The valves, motor and boards of a syringe pump stand on a deck plate, and this part forms the sides and top of the cover over them. Take x from the deck's middle, y from its front edge and z from its underside; the deck is 219 mm wide and 446 mm deep. Its side edges have M3 threads at y 33 and 413, z 4.8. On the left, a wall fixed to the deck, its outer face at x -109.2, from y 45 to 202 and up to z 43, holds three cable glands, 22 mm across. They stick out at y 64, 126 and 183, z 25, and the cover must lift straight off without disturbing them. Boards and leads reach z 157.5. A front panel, 1.52 mm thick, gets welded on: its outer face is upright at y -2 to z 108, then leans back 40 mm over the next 60. A flat back panel is welded on at y 446.5. Spills run down from above; 150 a year.

The front and back get welded on, so this part can be one folded strip: 1.52 mm aluminium 5052-H32, which bends and welds well, laser-cut and powder-coated after welding. It is light to lift off.

It is 223 mm wide outside, and its top is at z 168, which leaves about 9 mm over the leads. Inside it is 219.96 mm wide. At 222 mm outside it would be just the deck's width inside, and powder coat of about 0.1 mm on each side would make it 0.2 mm too tight to lift off freely; the extra 1 mm leaves 0.4 mm a side. Both end panels must be 223 mm wide too, and I ask their designer for that. A 21 mm bevel along each side sheds spills. The lower edge hangs 2 mm below the deck's underside, so drips pass the joint. The front edges follow the front panel's line, upright and then leaning.

For the glands I cut three slots in the left side, 24 mm wide and open at the bottom. They leave 1 mm on each side of a gland and let the cover rise straight off. Four 3.4 mm holes take the M3 screws.

CAD program (CadQuery, mm):

```python
"""Pump cover. x runs from the deck's middle; the deck's front edge is at y 7 and its underside at z 541."""

import math
import cadquery as cq


def grid(xs, ys):
    return [(x, y) for y in ys for x in xs]


GA16 = 1.52
IN_3_8 = 9.53
CLEAR = {3: 3.4, 4: 4.5, 5: 5.5, 6: 6.6, 8: 9, 10: 11}
PUMP_HALF = 111.5  # with its powder coat, the cover clears the deck by 0.4 a side
PUMP_FRONT = 5
PUMP_BACK = 455
DECK_Z = 541
GLAND_NOTCH = 24
LID_EDGE, PUMP_BROW, PUMP_EAVE, PUMP_TOP, PUMP_SLOPE = 539, 649, 688, 709, 40
PUMP_SCREW_Y = (40, 420)
GLANDS = grid((71, 133, 190), [566])

BACK_Y = PUMP_BACK - GA16
BEND_R = 2 * GA16  # outside radius; the inside radius is one thickness
SETBACK = BEND_R * math.tan(math.radians(22.5))  # from a sharp corner to the start of its bend
BEVEL = PUMP_TOP - PUMP_EAVE
BEVEL_LENGTH = BEVEL * math.sqrt(2)
TOP_HALF = PUMP_HALF - BEVEL


def front(z):
    return PUMP_FRONT + max(GA16, 1.9 + (z - PUMP_BROW) * PUMP_SLOPE / (PUMP_TOP - PUMP_BROW))


def bend(x, z, start, y):
    """A 45 degree bend about (x, z), from the angle start, with its front edge at y."""
    def at(r, angle):
        a = math.radians(angle)
        return (x + r * math.cos(a), z + r * math.sin(a))

    return (
        cq.Workplane("XZ", origin=(0, BACK_Y, 0))
        .moveTo(*at(GA16, start))
        .lineTo(*at(BEND_R, start))
        .threePointArc(at(BEND_R, start + 22.5), at(BEND_R, start + 45))
        .lineTo(*at(GA16, start + 45))
        .threePointArc(at(GA16, start + 22.5), at(GA16, start))
        .close()
        .extrude(BACK_Y - y)
    )


brow_y, eave_y, top_y = front(PUMP_BROW - 1), front(PUMP_EAVE), front(PUMP_TOP)
wall_top = PUMP_EAVE - SETBACK
wall_top_y = eave_y - (eave_y - brow_y) * SETBACK / (PUMP_EAVE - PUMP_BROW + 1)
bevel_step = (top_y - eave_y) * SETBACK / BEVEL_LENGTH

# The right half: side wall, bevel, top and the two bends between them
wall = (
    cq.Workplane("YZ", origin=(PUMP_HALF - GA16, 0, 0))
    .polyline([
        (BACK_Y, LID_EDGE),
        (brow_y, LID_EDGE),
        (brow_y, PUMP_BROW - 1),
        (wall_top_y, wall_top),
        (BACK_Y, wall_top),
    ])
    .close()
    .extrude(GA16)
)
bevel = (
    cq.Workplane(cq.Plane(origin=(PUMP_HALF, 0, PUMP_EAVE), xDir=(-1, 0, 1), normal=(-1, 0, -1)))
    .polyline([
        (SETBACK, eave_y + bevel_step),
        (BEVEL_LENGTH - SETBACK, top_y - bevel_step),
        (BEVEL_LENGTH - SETBACK, BACK_Y),
        (SETBACK, BACK_Y),
    ])
    .close()
    .extrude(GA16)
)
top = (
    cq.Workplane("XY", origin=(0, top_y, PUMP_TOP - GA16))
    .box(TOP_HALF - SETBACK, BACK_Y - top_y, GA16, centered=False)
)
half = (
    wall
    .union(bend(PUMP_HALF - BEND_R, wall_top, 0, eave_y + bevel_step))
    .union(bevel)
    .union(bend(TOP_HALF - SETBACK, PUMP_TOP - BEND_R, 45, top_y))
    .union(top)
)
cover = half.union(half.mirror("YZ"))

# Screw holes through both side walls
screws = (
    cq.Workplane("YZ")
    .pushPoints(grid(PUMP_SCREW_Y, [DECK_Z + IN_3_8 / 2]))
    .circle(CLEAR[3] / 2)
    .extrude(PUMP_HALF + 1, both=True)
)

# Notches for the glands, open at the left wall's lower edge
notches = (
    cq.Workplane("YZ", origin=(-PUMP_HALF, 0, 0))
    .pushPoints([(y, LID_EDGE) for y, _ in GLANDS])
    .rect(GLAND_NOTCH, 2 * (GLANDS[0][1] - LID_EDGE) + GLAND_NOTCH)
    .extrude(GA16)
    .edges("|X")
    .fillet(GLAND_NOTCH / 2 - 0.5)
)

result = cover.cut(screws).cut(notches)
```
